- Holds a 38 mm ball in the front plate of an underwater thruster, and is the stop for its tilt. 20 a year.
- Datum: the ball's centre, forward positive. The plate's face is at −18 mm.
- A boss on the plate, 43.95 mm across, reaches to −11. It carries an O-ring of 1.5 mm cord on a 41.7 mm floor, which this part must squeeze.
- This part holds a plastic seat, 43.9 mm across, ahead of the ball. From +5.45 it narrows at 45° to 35.2 mm at +9.8.
- Behind that seat, between +2 and +5, a plastic ring on the ball carries a second O-ring of the same cord on the same floor. This part must squeeze it too.
- A collar on the ball's shaft has a flat back face, 17 mm from the centre. It must stop at 22° of tilt in any direction.
- Two 6 mm push rods pass at 30 mm radius, at 90° and 330°. Each ends in a ball joint, 12 mm across up to 4.2 mm ahead of its own centre, which is level with the ball's centre when nothing is tilted. From there a 35 mm link runs to the collar, 30 mm out and 35 mm ahead, so the joint moves and leans with the tilt. It must clear this part.
- Loads: 0.6 kN forward through the seat; at the stop 0.7 kN more, and as much back from the collar.
- Fresh or salted water.

Everything here is round about one axis, so the ring is turned from 6061, and only the holes and notches are milled. It is hard anodised against water and the knocks of the stop.

The 44 mm bore slides over boss and seat, and squeezes both O-rings by 0.35 mm. Its mouth opens to 45 mm over 1.4 mm, so neither O-ring is cut. Inside, a 45° cone holds the seat, down to a 35.4 mm opening.

The nose is a cone at 22°, on which the collar's flat face lies along a line and not on a point. It is the same all round, so the stop works in every direction. The collar's push and the extra push on the seat cancel lengthwise, so the screws carry only the 0.6 kN and some tipping.

Six M3 holes on a 27 mm radius go through a 3 mm flange. They stand every 60°, so both rods pass midway between two screws, through notches of 11 mm.

The 47 mm body does not clear the ball joints. Untilted, the gap is 30 − 6 − 23.5 = 0.5 mm. But when the shaft tilts 9° away from a rod, the link's far end comes to 30 cos 9° − 35 sin 9° = 24.16 mm out and 35 cos 9° + 30 sin 9° = 39.26 mm ahead. The link then leans in by 9.6°, with the joint's centre at +4.75. The body's front corner has a 2 mm round, centred 21.5 mm out at +7.49. That centre is 8.5 cos 9.6° − 2.74 sin 9.6° = 7.92 mm from the joint's axis, and 6 + 2 = 8 mm is needed, so they overlap by 0.08 mm. Beside each rod the body must get a flat, 23 mm from the axis, from the nose back to +4. That leaves about 0.2 mm there and a wall of 1 mm, and takes nothing from the nose's cone, which ends at 22.2 mm radius.

CAD program (CadQuery, mm):

```python
"""Lock ring."""

import math
import cadquery as cq

CLEAR = {3: 3.4, 4: 4.5, 5: 5.5, 6: 6.6}
ball_z = 18
boss_d = 44
front_land = (6.5, 9.8)
lock_d, lock_bore, lock_front, lock_round, lock_flange_d, lock_flange_t = 47, 35.4, 10.7, 2, 61, 3
lock_screw_r, lock_screws, lock_notch_r = 27, 6, 5.5
stop_angle = 22  # the collar's back face meets the lock ring's nose, whichever way it tilts, before a push rod's ball joint runs out of swing
collar_back = 17
rod_r, pitch_angle, yaw_angle = 30, 90, 330
rod_angles = [pitch_angle, yaw_angle]
edge = 0.3


def polar(r, angle):
    return r * math.cos(math.radians(angle)), r * math.sin(math.radians(angle))


lock_holes = [polar(lock_screw_r, 360 * k / lock_screws) for k in range(lock_screws)]
rod_holes = [polar(rod_r, a) for a in rod_angles]


def on_nose(r):
    """The lock ring's nose is the cone that the collar's back face rolls on at the stop."""
    return r, (collar_back - r * math.sin(math.radians(stop_angle))) / math.cos(math.radians(stop_angle))


seat_cone = lock_bore / 2 + front_land[1] - 0.1
lock_tangent = lock_round * math.tan(math.radians(45 - stop_angle / 2))
lock_nose_r = (collar_back - lock_front * math.cos(math.radians(stop_angle))) / math.sin(math.radians(stop_angle))

ring = (
    cq.Workplane("XZ")
    .moveTo(lock_flange_d / 2 - edge, -ball_z)
    .lineTo(lock_flange_d / 2, -ball_z + edge)
    .lineTo(lock_flange_d / 2, lock_flange_t - ball_z - edge)
    .lineTo(lock_flange_d / 2 - edge, lock_flange_t - ball_z)
    .lineTo(lock_d / 2, lock_flange_t - ball_z)
    .lineTo(lock_d / 2, on_nose(lock_d / 2)[1] - lock_tangent)
    .tangentArcPoint(on_nose(lock_d / 2 - lock_tangent * math.cos(math.radians(stop_angle))), relative=False)
    .lineTo(lock_nose_r, lock_front)
    .lineTo(lock_bore / 2, lock_front)
    .lineTo(lock_bore / 2, seat_cone - lock_bore / 2)
    .lineTo(boss_d / 2, seat_cone - boss_d / 2)
    .lineTo(boss_d / 2, 1.4 - ball_z)
    .lineTo(boss_d / 2 + 0.5, -ball_z)
    .close()
    .revolve(360, (0, 0), (0, 1))
)

flange = cq.Workplane("XY", origin=(0, 0, -ball_z))
ring = ring.cut(flange.pushPoints(lock_holes).circle(CLEAR[3] / 2).extrude(lock_flange_t))
ring = ring.cut(flange.pushPoints(rod_holes).circle(lock_notch_r).extrude(lock_flange_t))

result = ring
```
